- 1,200 a year: one for each end of the sign rail across a cabinet's top.
- Job: close the rail's end, keep the sliding sign in, and come off again when the sign is changed.
- The rail is an aluminium channel, 55 mm high and 22 mm deep, with 1.5 mm walls. Measured from its rear face, its hollow runs from 1.5 to 17.1 mm and is 52 mm high; the sign's groove lies just in front of that.
- The rail ends 3 mm short of the cabinet's side, and the cap may not stand out past that side.
- The rail's rear face lies on the painted cabinet front. The door's top edge is 5 mm below the rail.
- Load: the sign sliding against it, and knocks by hand.
- Indoors, 0 to 40 °C.

A cap that must come off again should hold by grip, not by glue or screws. I mould it in ABS as a 3 mm plate with a hollow plug 6 mm deep.

The plug is 51 x 15 mm, loose in the 52 x 15.6 mm hollow. A round rib in each corner does the gripping: the four reach 0.25 mm past the hollow on each side and crush as the cap goes in. They taper by 2°, so the tip enters almost freely. This takes up the tolerance of an extrusion.

The plate covers the sign's groove, overlaps the rail by 0.5 mm above and below and 1 mm in front, and stays 0.4 mm off the painted cabinet. The plug is hollow with 1.6 mm walls, so that these do not sink the visible face. The ribs are only 2 mm across for the same reason: at 3 mm, each would make its corner of the plug 2.9 mm thick, on a plate of 3 mm, and sink the face there. At 2 mm the lump is 2 mm at most, two thirds of the plate, with the same 0.25 mm of grip. Other faces have 1° of draft, and the mould parts on the seating face.

The part in CadQuery (millimetres):

```python
"""Header cap. Origin: the middle of the rail's rear edge, on the rail's end, 0.4 behind the cap; x runs along the rail's height and -y to the front.
The hollow plug points to +z and grips by a rib in each corner."""

import cadquery as cq

HEADER_H = 55
HEADER_D = 22
HEADER_WALL = 1.5
CAP_T, CAP_GAP = 3, 0.4
CAP_PLUG, CAP_WALL, CAP_FLOOR, CAP_ROOT = 6, 1.6, 2.7, 0.5
CAP_RIB_D, CAP_GRIP, CAP_LEAD = 2, 0.5, 2  # crush ribs, thin enough not to sink the plate's face
STRIP_T, STRIP_PLAY, STRIP_LIP = 2, 0.5, 1.2
HEADER_ROOM = HEADER_D - HEADER_WALL - 2 * STRIP_LIP - STRIP_T - STRIP_PLAY  # behind the strip's groove
DRAFT = 1


def rounded(length, width, radius):
    return cq.Sketch().rect(length, width).vertices().fillet(radius)


root = (0, -HEADER_WALL - HEADER_ROOM / 2, 0)
long, wide = HEADER_H - 2 * HEADER_WALL - 2 * CAP_ROOT, HEADER_ROOM - 0.6

# plate, narrowing downwards
plate_d = HEADER_D + 1 - CAP_GAP
cap = (
    cq.Workplane("XY")
    .placeSketch(rounded(HEADER_H + 1, plate_d, 1))
    .extrude(CAP_T, taper=DRAFT)
    .rotate((0, 0, 0), (1, 0, 0), 180)
    .translate((0, -CAP_GAP - plate_d / 2, 0))
    .edges("<Z")
    .fillet(0.6)
)

# plug, with a fillet around its root
plug = (
    cq.Workplane("XY", origin=root)
    .placeSketch(rounded(long, wide, CAP_WALL + 0.7))
    .extrude(CAP_PLUG, taper=DRAFT)
)
around_plug = cq.selectors.BoxSelector(
    (-long / 2 - 0.3, root[1] - wide / 2 - 0.3, -0.1),
    (long / 2 + 0.3, root[1] + wide / 2 + 0.3, 0.1),
    boundingbox=True,
)
cap = cap.union(plug).edges(around_plug).fillet(CAP_ROOT)

# crush ribs
ribs = (
    cq.Workplane("XY", origin=root)
    .rarray(
        HEADER_H - 2 * HEADER_WALL + CAP_GRIP - CAP_RIB_D,
        HEADER_ROOM + CAP_GRIP - CAP_RIB_D,
        2,
        2,
    )
    .circle(CAP_RIB_D / 2)
    .extrude(CAP_PLUG, taper=CAP_LEAD)
)
cap = cap.union(ribs)

# hollow, widening towards the open end
hollow = (
    cq.Workplane("XY", origin=root)
    .workplane(offset=CAP_FLOOR - CAP_T)
    .placeSketch(rounded(long - 2 * CAP_WALL, wide - 2 * CAP_WALL, 0.7))
    .extrude(CAP_PLUG + CAP_T, taper=-DRAFT)
)
cap = cap.cut(hollow).faces("|Z").faces(">Z[1]").edges().fillet(CAP_ROOT)

result = cap
```
